This is the front half of a robot figure's body, with a round belly and two feet. Take the figure's axis and the floor of the tray that it stands in as datums. The tray's sides are 20 mm high, and the body's outline in it is fixed: toes of 60 mm radius about (±131, -164) and a front at y = -175. The rear half meets it in the plane y = 0. The neck is an oval, 165 by 139 mm, straight over its top 6 mm, where a collar with foam closes round it; the head's underside is at 420 mm and is carried by an aluminium mast. Each arm takes a screw from inside, 360 mm up and 17 mm forward. Cables inside need 280 mm across, up to 190 mm. A foot may be pressed with 200 N, in air up to 45 °C. Ten a year.

A shell this large at ten a year suits vacuum forming over a one-sided mould, in ABS with 3 mm walls. It must leave the mould forward, so the body is parted at its widest plane and every section narrows by 3 degrees from there. The feet are drafted too, and their insteps fall by 7 degrees.

Inside the tray the wall follows the fixed outline. Above the tray's rim it flows into an oval belly, 394 mm wide about 120 mm up, which leaves the cables ample room, and then narrows to the neck.

The shell stops 4 mm short of the head. Over 416 mm, ABS outgrows the mast by 0.7 mm for 25 degrees of warming, and the rest is for the tolerance of formed parts. Each side has one 4 mm hole for an arm's screw.

The model, in CadQuery:

```python
"""Body front. z = 0 is the ground under the robot; the floor of the tray, here called the plinth, is at BODY_Z = 272.05."""

import math
import cadquery as cq
from cadquery import Vector

PLATE = 4.76
WALL = 3  # formed shells
DRAFT = 3
TRIM = 0.1  # a trimmed rim stops so far short of what it meets
LEAN = math.tan(math.radians(DRAFT))
FLOOR_Z = 37
FLOOR_T = 7.94
FLOOR_TOP = FLOOR_Z + FLOOR_T
POST_L = 120
DECK_Z = FLOOR_TOP + POST_L
DECK_T = 6.35
DECK_TOP = DECK_Z + DECK_T
PILLAR_L = 83
UPPER_Z = DECK_TOP + PILLAR_L
UPPER_TOP = UPPER_Z + PLATE
PLINTH_LIFT = 10
PLINTH_Z = UPPER_TOP + PLINTH_LIFT
PLINTH_HALF = 204  # at the parting; the sides lean in fore and aft
PLINTH_FRONT = 179
LOBE_Y = 164  # the lobes under the feet
LOBE_R = 64
LOBE_BLEND = 25
RIM_GAP = 1  # between tray and body
BODY_Z = PLINTH_Z + WALL
NECK_Z = 692
NECK = (82.5, 69.5)  # straight, so that it slides in the head's collar
NECK_GAP = 4  # under the head: room for the shell's tolerance of 2, the mast's of 0.3, and 0.7 of growth in the heat
CHEST_ROWS = (550, 660)  # finer sections under the arms
TORSO = [(254, 181, 155, 1), (268, 181, 155, 1), (280, 181, 155, 1), (288, 181, 155, 1), (292, 181, 155, 0.99), (296, 181, 155, 0.93), (301, 182, 155, 0.7),
         (306, 183, 156, 0.43), (313, 184, 157, 0.21), (324, 187, 160, 0.07), (342, 191, 164, 0.01), (366, 195, 168, 0), (392, 197, 170, 0), (418, 195, 168, 0),
         (444, 191, 164, 0), (472, 182, 157, 0), (500, 168, 145, 0), (530, 151, 131, 0), (560, 134, 116, 0), (590, 118, 102, 0), (618, 105, 91, 0), (642, 95, 81, 0),
         (660, 89, 75, 0), (672, 85, 71.5, 0), (682, *NECK, 0), (691, *NECK, 0), (700, *NECK, 0), (710, *NECK, 0)]
FOOT_ROOT = Vector(131, -90, 288)  # each foot grows from here
FOOT_HALF = 60
FOOT_LENGTH = 129
FOOT_H = 60
FOOT_INSTEP = 7  # degrees
FOOT_BLEND = 0.18  # share of its size over which it flows into the belly
BODY_JOINT = 0.16  # bond line between the halves
HATCH_Z = 415
ARM_SCREW_HOLE = 4
ARM_SCREW = (-17, 632)  # y, z


def hull(rings, inset=0, closed=True):
    """A loft through rings of points, sunk by inset square to its surface. Open rings are closed by a chord."""
    wires, last = [], len(rings) - 1
    for k, ring in enumerate(rings):
        points, count, rise = [], len(ring), 0
        before, after = rings[max(k - 1, 0)], rings[min(k + 1, last)]
        for i, point in enumerate(ring):
            along = ring[(i + 1) % count] - ring[i - 1] if closed else ring[min(i + 1, count - 1)] - ring[max(i - 1, 0)]
            back, ahead = point - before[i], after[i] - point
            up = back * (ahead.Length / back.Length) + ahead * (back.Length / ahead.Length) if 0 < k < last else back + ahead
            normal = along.cross(up).normalized()
            points.append(point - normal * inset)
            rise += normal.z / count
        if k in (0, last):  # the ends stay flat
            points = [Vector(p.x, p.y, ring[0].z - inset * round(rise)) for p in points]
        curve = cq.Edge.makeSpline(points, periodic=closed, parameters=list(range(count + closed)))
        wires.append(cq.Wire.assembleEdges([curve] if closed else [curve, cq.Edge.makeLine(points[-1], points[0])]))
    return cq.Solid.makeLoft(wires)


def between(rows, steps):
    """The rows with further ones on a smooth curve between them. steps(row) is the number of parts for the gap after that row."""
    out = []
    for k, (a, b) in enumerate(zip(rows, rows[1:])):
        before, after, parts = rows[max(k - 1, 0)], rows[min(k + 2, len(rows) - 1)], steps(a)
        rate = lambda p, q, i: (q[i] - p[i]) / (q[0] - p[0]) * (b[0] - a[0])
        for t in (i / parts for i in range(parts)):
            out.append([(1 + 2 * t) * (1 - t) ** 2 * a[i] + t * (1 - t) ** 2 * rate(before, b, i) + t * t * (3 - 2 * t) * b[i] + t * t * (t - 1) * rate(a, after, i) for i in range(len(a))])
    return out + [rows[-1]]


def plinth_corner(y, radius):
    """The centre of an arc that rounds the plinth's left side."""
    return Vector(PLINTH_HALF - abs(y) * LEAN - radius / math.cos(math.radians(DRAFT)), y)


def plinth_front(inset=0):
    """The front half of the plinth's outline from above, with a lobe under each foot."""
    lobe, blend, front = LOBE_R - inset, LOBE_BLEND + inset, PLINTH_FRONT - inset
    toe, flank = plinth_corner(-LOBE_Y, LOBE_R), plinth_corner(0, inset)
    hollow = Vector(toe.x - math.sqrt((lobe + blend) ** 2 - (front + blend - LOBE_Y) ** 2), -front - blend)
    side = toe + Vector(math.cos(math.radians(DRAFT)), -math.sin(math.radians(DRAFT))) * lobe
    notch = toe + (hollow - toe).normalized() * lobe
    return (
        cq.Workplane("XY")
        .moveTo(-flank.x, 0)
        .lineTo(-side.x, side.y)
        .threePointArc((-toe.x, toe.y - lobe), (-notch.x, notch.y))
        .tangentArcPoint((-hollow.x, -front), relative=False)
        .lineTo(hollow.x, -front)
        .tangentArcPoint((notch.x, notch.y), relative=False)
        .threePointArc((toe.x, toe.y - lobe), (side.x, side.y))
        .lineTo(flank.x, 0)
        .wire()
        .val()
    )


def with_foot(point):
    """A point of the belly, raised onto the foot where that stands out: a round toe, and an instep that fades behind the parting."""
    root = Vector(math.copysign(FOOT_ROOT.x, point.x), max(point.y, FOOT_ROOT.y), FOOT_ROOT.z)
    way, instep, reach = point - root, FOOT_LENGTH / FOOT_HALF - 1, 1
    for _ in range(3):
        y = root.y + way.y * reach
        run = abs(y) + max(y, 0) ** 2 / 15 + FOOT_ROOT.y
        half, high = max(FOOT_HALF - run * LEAN, 1), max(FOOT_H - max(run * LEAN, run * math.tan(math.radians(FOOT_INSTEP))), 1)
        across, ahead = math.hypot(way.x / half, max(way.z, 0) / high) + 1e-6, -way.y / FOOT_HALF
        square = across ** 2 + ahead ** 2
        reach = 1 / across if ahead <= instep * across else (ahead * instep + math.sqrt(square - (across * instep) ** 2)) / square
    blend = FOOT_BLEND * min(max(way.z / 25, 0.01), 1)
    return root + way * (max(1, reach) + max(blend - abs(reach - 1), 0) ** 2 / (4 * blend))


def torso_rows():
    """The rows of TORSO, finer at the feet and under the arms."""
    return between(TORSO, lambda row: 3 if FOOT_ROOT.z < row[0] < FOOT_ROOT.z + FOOT_H + 16 else 2 if CHEST_ROWS[0] < row[0] < CHEST_ROWS[1] else 1)


def ellipse_point(half, deep, angle):
    """A point of the body's plain section, which leans in from the parting. The front is at angles from 0 to pi."""
    c, s = math.cos(angle), math.sin(angle)
    return Vector(-(half - deep * abs(s) * LEAN) * c, -deep * s)


def torso_rings():
    """Sections of the front half, in which the plinth's outline flows into an ellipse."""
    count = 120
    outline = plinth_front(WALL + RIM_GAP)
    rim = [outline.positionAt(k / count) for k in range(count + 1)]
    rings = []
    for z, half, deep, share in torso_rows():
        rings.append([])
        for k, edge in enumerate(rim):
            belly = ellipse_point(half, deep, math.pi * k / count)
            rings[-1].append(with_foot(belly + (edge - belly) * share + Vector(0, 0, z)))
    return rings


def torso(inset=0):
    """The front half of the body, which runs on past the parting with its draft."""
    past = lambda end, near: [end + Vector(math.copysign(LEAN, end.x), 1) * (abs(near.y) * k) for k in (1, 2, 3)]
    return hull([past(ring[0], ring[1])[::-1] + ring + past(ring[-1], ring[-2]) for ring in torso_rings()], inset, closed=False)


def chest(inset=0):
    """The body above the belly, in one."""
    count = 60
    return hull([[ellipse_point(half, deep, 2 * math.pi * k / count) + Vector(0, 0, z) for k in range(count)]
                 for z, half, deep, _ in torso_rows() if z > HATCH_Z], inset)


def arm_screw_hole(wall, side):
    """A drill for an arm's screw, square to the shell's inside."""
    y, z = ARM_SCREW
    x = NECK[1] * side
    for _ in range(12):  # steps outwards that close in on the wall
        x += side * wall.distance(cq.Vertex.makeVertex(x, y, z))
    point = Vector(x, y, z)
    normal = wall.normalAt(point)
    outward = normal * math.copysign(1, normal.x * side)
    return (
        cq.Workplane(cq.Plane(origin=point - outward * WALL, normal=outward))
        .circle(ARM_SCREW_HOLE / 2)
        .extrude(3 * WALL)
    )


bounds = (
    cq.Workplane("XY")
    .box(500, 300, NECK_Z - NECK_GAP - BODY_Z - TRIM, centered=(True, True, False))
    .translate((0, -(150 + BODY_JOINT / 2), BODY_Z + TRIM))
)
half = cq.Workplane(obj=torso()).intersect(bounds).cut(torso(WALL))

wall = cq.Workplane(obj=chest(WALL)).faces("%BSPLINE").val()
for side in (-1, 1):
    half = half.cut(arm_screw_hole(wall, side))

result = half
```
